Three overlapping plates cover each side of a robot's waist, and this is the lowest on the right. Heights are from the floor, and widths from the trunk's mid-plane. The plate sits on a liner whose side is 112 mm out at 1,070 mm, on a form that flares to 122 mm at 1,040 mm. The liner has a 2.7 mm hole 20 mm ahead of the trunk's centre at 1,082 mm, and a 2.7 × 3.7 mm slot 30 mm behind it at 1,088 mm, pointing at the hole. In front the liner runs down to 1,046 mm, but at the side it ends at about 1,068 mm. Below that a pelvis shell, about 116 mm out, slides past as the trunk bows 15°. The plate above stands 7 mm off the liner; its lower edge is at 1,083 mm 62 mm ahead and 1,099 mm 30 mm behind. In front, a row of belly segments reaches 54 mm out. A trim insert with two 2.4 mm pegs lands at 1,066 mm, 15 mm ahead, and at 1,070 mm, 35 mm behind. Quantity: 20 a year.

The plate must hang over a moving shell and look like one scale of a set. I print it in PA12, because its curve changes in every direction and 20 a year do not justify a mould.

Its inner face follows the liner at 0.15 mm for glue. Continued downward, that flare passes about 5 mm outside the pelvis shell at the side while the trunk is upright. In the full bow the gap shrinks to about 1 mm, some 50 mm ahead of the trunk's centre: it clears, but leaves little for print and paint. Outside, the plate thickens from 1.5 to 3.2 mm along its upper edge to about 6.9 mm at its lowest point. The foot of the plate above therefore stands some 3.6 mm proud of this one, and the joint reads as an overlap. The upper edge follows that neighbour 0.5 mm below it.

Two 2.4 mm pegs, 2.2 mm long, enter the liner. The trim insert gets a round hole and a slot of its own. A sunk line 1 mm wide and small rivet holes finish the face under the paint.

The model, in build123d:

```python
"""Right lower flank plate."""

import math
from collections import namedtuple
from functools import cache
from build123d import *

Form = namedtuple("Form", "rows levels points relief crowd", defaults=(20, 28, None, 0))
UP = (0, 0, 1)
LEFT = (1, 0, 0)
FRONT = (0, -1, 0)
BACK = (0, 1, 0)
BOND = 0.15  # glue line
TRIM_PEG_D, TRIM_PEG_L = 2.4, (2.2, 1.3)  # a panel's pegs reach so far into a shell, and into another panel
PEG_SLOT_L = 3.7  # a panel's first peg stands in a round hole, its second in a slot that points at the first
LINE_W, LINE_DEPTH, DIMPLE_D = 1, 0.7, 2.6  # seams and rivet dimples that are sunk in the armour
SIDE_PLAY = 0.3  # a peg's hole or slot is so much wider than the peg
FAR = 400  # beyond any piece
STRUT_ENDS = ((0, -62, 93), (0, -37, 172))
HIP_DISC_Z = 802
WAIST = Form(((1012, 132, -95, 112, 2.4, 0, 0), (1040, 122, -93, 98, 2.4, 0, 0), (1070, 112, -91, 85, 2.4, 0, 0), (1110, 101, -85, 75, 2.4, 0, 0), (1150, 98, -84, 74, 2.4, 0, 0), (1210, 99, -86, 76, 2.4, 0, 0)), 14, 36)
FLANK_EDGE = ((-120, 8), (-78, 6), (-62, 0), (-30, 9), (30, 16), (120, 20))  # lower edge of a plate above its lowest point
FLANK_Z, FLANK_TOP, FLANK_T = (1122, 1083, 1044), 1178, (1.8, 7)
FLANK_FRONT_X, FLANK_BACK_X = 55, 20
FLANK_LINE, FLANK_DIMPLE = ((-35, 27), (-48, 32), (-57, 22), (-70, 21)), (-37, 15)
BELLY_Z = (1201, 1152, 1108, 1065, 1022)  # tops of the four segments, and the foot of the last
UPPER_HOSE = (44, 11, -140)
LOWER_HOSE = (45, 8, -48)
TRIM_PEGS = {
    "toe lamp": (UP, (0, -104), (0, -96.5)), "ankle cover": (LEFT, (-8, 128), (14, 128)), "ankle tongue": (FRONT, (-13, 112), (13, 112)),
    "ankle strut": (FRONT, *((x, z) for x, _, z in STRUT_ENDS)), "calf panel": (LEFT, (-12, 250), (24, 310)),
    "shin crest": (FRONT, (0, 262), (0, 305)), "knee guard": (FRONT, (-14, 368), (14, 368)), "knee lamp": (FRONT, (-3, 462), (-3, 482)),
    "inner thigh panel": (FRONT, (-12, 712), (-12, 742)), "rear inner thigh panel": (BACK, (-12, 686), (-12, 734)),
    "outer thigh panel": (LEFT, (-20, 436), (24, 560)), "thigh lamp": (LEFT, (-15, 548), (-12, 496)),
    "hip panel": (LEFT, (-30, 690), (30, 690)), "hip disc": (LEFT, (-24, HIP_DISC_Z), (28, HIP_DISC_Z)), "thigh clip": (FRONT, (91, 706), (91, 722)),
    "pelvis front": (FRONT, (0, 936), (0, 1030)), "pelvis back": (BACK, (0, 925), (0, 1030)), "belly panel": (FRONT, (-24, 990), (24, 990)),
    "crotch tab": (FRONT, (0, 898), (0, 924)), "hip clip": (FRONT, (70, 986), (80, 999)),
    **{f"flank plate {k}": (LEFT, (-20, z + 38), (30, z + 44)) for k, z in enumerate(FLANK_Z)}, **{f"flank insert {k}": (LEFT, (-15, z + 22), (35, z + 26)) for k, z in enumerate(FLANK_Z)},
    **{f"belly segment {k}": (FRONT, (-36, z - 10), (36, z - 10)) for k, z in enumerate(BELLY_Z[:-1])}, **{f"belly insert {k}": (FRONT, (-18, z - 11), (18, z - 11)) for k, z in enumerate(BELLY_Z[:-1])},
    "sternum panel": (FRONT, (-31, 1345), (31, 1345)), "chest emblem": (FRONT, (-13, 1290), (13, 1290)), "bust panel": (FRONT, (34, 1280), (74, 1303)),
    "bust pad": (FRONT, (38, 1231), (63, 1220)), "bust lamp": (FRONT, (102.5, 1303), (111.5, 1284)), "collar yoke": (FRONT, (77, 1386), (80.5, 1404)),
    "armpit panel": (LEFT, (-30, 1318), (-6, 1305)), "rear armpit panel": (LEFT, (16, 1302), (26, 1316)), "pack plate": (LEFT, (104, 1335), (122, 1240)),
    "deltoid panel": (FRONT, (-10, -54), (9, -54)), "shoulder cap": (LEFT, (-20, -26), (20, -26)), "shoulder louvre": (LEFT, (0, -20.5), (0, -40)),
    "biceps panel": (FRONT, (0, -144), (0, -168)), "elbow guard": (BACK, (0, -52), (0, -10)),
    **{name: (LEFT, (y, z - 26 * way), (y + 6, z - 4 * way)) for name, (_, y, z), way in (("upper hose boss", UPPER_HOSE, -1), ("lower hose boss", LOWER_HOSE, 1))},
}


def even(rows, count):
    """Sections at even steps on curves that pass through the rows without overshoot."""
    rows = [(*r[:4], *(r[4] if isinstance(r[4], tuple) else (r[4], r[4])), r[5] if len(r) > 5 else 0, r[6] if len(r) > 6 else (r[2] + r[3]) / 2) for r in rows]
    steps = [math.hypot(b[0] - a[0], max(abs(v - u) for u, v in zip(a[1:4], b[1:4]))) for a, b in zip(rows, rows[1:])]
    rates = [[(v - u) / h for u, v in zip(a, b)] for a, b, h in zip(rows, rows[1:], steps)]
    slopes = [rates[0], *([2 * p * q / (p + q) if p * q > 0 else 0 for p, q in zip(a, b)] for a, b in zip(rates, rates[1:])), rates[-1]]
    out = []
    for i in range(count):
        s, k = i * sum(steps) / (count - 1), 0
        while k < len(steps) - 1 and s > steps[k]:
            s, k = s - steps[k], k + 1
        t, h = s / steps[k], steps[k]
        out.append([(1 + 2 * t) * (1 - t) ** 2 * a + t * (1 - t) ** 2 * h * p + t * t * (3 - 2 * t) * b + t * t * (t - 1) * h * q for a, b, p, q in zip(rows[k], rows[k + 1], slopes[k], slopes[k + 1])])
    return out


def section(form, row):
    """Points round one section, from the back, closer together in front if the form crowds them."""
    z, half, front, back, n_front, n_back, x, mid = row
    points = []
    for k in range(form.points):
        t = math.pi * ((2 * k + 1) / form.points - 1)
        t -= form.crowd * math.sin(t)
        across, ahead = math.sin(t), math.cos(t)
        n, depth = (n_front, mid - front) if ahead > 0 else (n_back, back - mid)
        r = (abs(across) ** n + abs(ahead) ** n) ** (-1 / n)
        point = Vector(x + half * r * across, mid - depth * r * ahead, z)
        points.append(form.relief(point) if form.relief else point)
    return points


@cache
def contours(form):
    """Each section of the form: its points, their level normals, and how far the surface leans out at each."""
    rings, found = [section(form, row) for row in even(form.rows, form.levels)], []
    for i, ring in enumerate(rings):
        below, above = rings[max(i - 1, 0)], rings[min(i + 1, len(rings) - 1)]
        normals = [(ring[(k + 1) % len(ring)] - ring[k - 1]).cross(Vector(0, 0, 1)).normalized() for k in range(len(ring))]
        found.append((ring, normals, [(a - b).dot(n) / (a.Z - b.Z) for a, b, n in zip(above, below, normals)]))
    return found


@cache
def grown(form, grow):
    wires = []
    for ring, normals, slopes in contours(form):
        g = grow[1] + (grow[3] - grow[1]) * (ring[0].Z - grow[0]) / (grow[2] - grow[0]) if isinstance(grow, tuple) else grow
        mean = sum(slopes) / len(slopes)
        lift = -g * mean / math.hypot(1, mean)
        points = [p + n * (g * math.hypot(1, s) + s * lift) + Vector(0, 0, lift) for p, n, s in zip(ring, normals, slopes)]
        wires.append(Wire([Edge.make_spline(points, periodic=True, parameters=list(range(len(points) + 1)))]))
    return Solid.make_loft(wires)


def hull(form, grow=0):
    """The form as a solid, grown square to its surface; (z0, grow0, z1, grow1) lets it flare."""
    return grown(form, grow)


def stroke(line, width):
    """The outline of a narrow band along a line of points."""
    points = [Vector(*p) for p in line]
    ways = [(points[min(k + 1, len(points) - 1)] - p).normalized() if k == 0 else (p - points[k - 1]).normalized() for k, p in enumerate(points)]
    sides = [(a + b).normalized().cross(Vector(0, 0, width / 2)) for a, b in zip(ways, ways[1:] + ways[-1:])]
    return tuple((p.X, p.Y) for p in [p + s for p, s in zip(points, sides)] + [p - s for p, s in zip(points, sides)][::-1])


def side_zone(outline, x0=-FAR, x1=FAR):
    """A prism along x on an outline of (y, z)."""
    return Solid.extrude(Face(Wire.make_polygon([(x0, y, z) for y, z in outline])), (x1 - x0, 0, 0))


def block(x0, x1, y0, y1, z0, z1):
    return Solid.make_box(abs(x1 - x0), abs(y1 - y0), abs(z1 - z0), Plane((min(x0, x1), min(y0, y1), min(z0, z1))))


def rod(start, end, d):
    start, end = Vector(start), Vector(end)
    return Solid.make_cylinder(d / 2, (end - start).length, Plane(start, z_dir=end - start))


def cut(*solids):
    add(list(solids), mode=Mode.SUBTRACT)


def keep(*zones):
    for zone in zones:
        add(zone, mode=Mode.INTERSECT)


def layer(form, inner, outer, *zones, bosses=()):
    """The wall between two offsets of a form, within the zones, with bosses on its inside."""
    with BuildPart() as wall:
        add(hull(form, outer))
        keep(*zones)
        cut(hull(form, inner).cut(*bosses) if bosses else hull(form, inner))
    return wall.part


@cache
def spot(body, way, u, v):
    """The place on a body that is seen from that way at (u, v); its z stands square on the surface, and its x is level."""
    out = Vector(way)
    through = Vector(0, u, v) if out.X else Vector(u, 0, v) if out.Y else Vector(u, v, 0)
    point, normal = max(body.find_intersection_points(Axis(through, out)), key=lambda hit: hit[0].dot(out))
    normal = normal if normal.dot(out) > 0 else -normal
    return facing(point, normal, Vector(UP).cross(normal))


def trim_peg(long):
    r = TRIM_PEG_D / 2
    return turned(((0, -long), (r - 0.3, -long), (r, 0.3 - long), (r, 8), (0, 8)))


def peg_hole():
    return rod((0, 0, -7), (0, 0, 7), TRIM_PEG_D + SIDE_PLAY)


def peg_slot():
    """It lies along x: it keeps a panel from turning, and takes up the shrinkage between its pegs."""
    with BuildPart() as slot:
        with BuildSketch(Plane.XY.offset(-7)):
            SlotOverall(PEG_SLOT_L, TRIM_PEG_D + SIDE_PLAY)
        extrude(amount=14)
    return slot.part.solid()


def peg_seats(way, first, second):
    """The hole and the slot for two pegs that come from that way."""
    line = (second.position - first.position).project_to_plane(Plane((0, 0, 0), z_dir=way))
    return first * peg_hole(), facing(second.position, way, line) * peg_slot()


def peg_places(body, name):
    way, *spots = TRIM_PEGS[name]
    return [facing(spot(body, way, u, v).position, way) for u, v in spots]


def trim_pegs(body, name, on_panel=False):
    """The pegs of that panel, where it lies on the body."""
    return [place * trim_peg(TRIM_PEG_L[on_panel]) for place in peg_places(body, name)]


def peg_holes(body, *names):
    return [seat for name in names for seat in peg_seats(TRIM_PEGS[name][0], *peg_places(body, name))]


def dimples(body, way, *spots):
    return [spot(body, way, u, v) * rod((0, 0, -LINE_DEPTH), (0, 0, 2), DIMPLE_D) for u, v in spots]


def sided(part, side):
    """The left piece as it is, or mirrored for the right."""
    if side > 0:
        return part
    with BuildPart() as right:
        add(part)
        mirror(about=Plane.YZ, mode=Mode.REPLACE)
    return right.part


def facing(at, way, x=None):
    """A place whose z points that way."""
    return Plane(at, x_dir=x, z_dir=way).location


def turned(profile):
    """A body of revolution about z from (r, z) corners."""
    with BuildPart() as part:
        with BuildSketch(Plane.XZ):
            Polygon(*profile, align=None)
        revolve(axis=Axis.Z)
    return part.part


def flank_flare(k, more=0):
    return (FLANK_Z[k] + 55, FLANK_T[0] + more, FLANK_Z[k], FLANK_T[1] + more)


@cache
def flank_plate(k):
    """A lamella that flares downward and meets the one above it."""
    lower = [(y, FLANK_Z[k] + z) for y, z in FLANK_EDGE]
    upper = [(y, FLANK_Z[k - 1] + z - 0.5) for y, z in FLANK_EDGE] if k else [(y, FLANK_TOP) for y in (-120, 120)]
    face, zone = hull(WAIST, flank_flare(k)), side_zone(lower + upper[::-1], FLANK_BACK_X, FAR).cut(block(0, FLANK_FRONT_X, -FAR, 0, 0, 5 * FAR))
    with BuildPart() as plate:
        add(layer(WAIST, BOND, flank_flare(k), zone, bosses=trim_pegs(hull(WAIST), f"flank plate {k}")))
        cut(side_zone(stroke([(y, FLANK_Z[k] + z) for y, z in FLANK_LINE], LINE_W), 0, FAR).cut(hull(WAIST, flank_flare(k, -LINE_DEPTH))))
        cut(*peg_holes(face, f"flank insert {k}"), *dimples(face, LEFT, (FLANK_DIMPLE[0], FLANK_Z[k] + FLANK_DIMPLE[1])))
        cut(rod((FLANK_FRONT_X + 12, -FAR, FLANK_Z[k] + 14), (FLANK_FRONT_X + 12, 0, FLANK_Z[k] + 14), 3))  # rivet hole in front, right through the plate to the liner
    return plate.part


result = sided(flank_plate(2), -1)
```
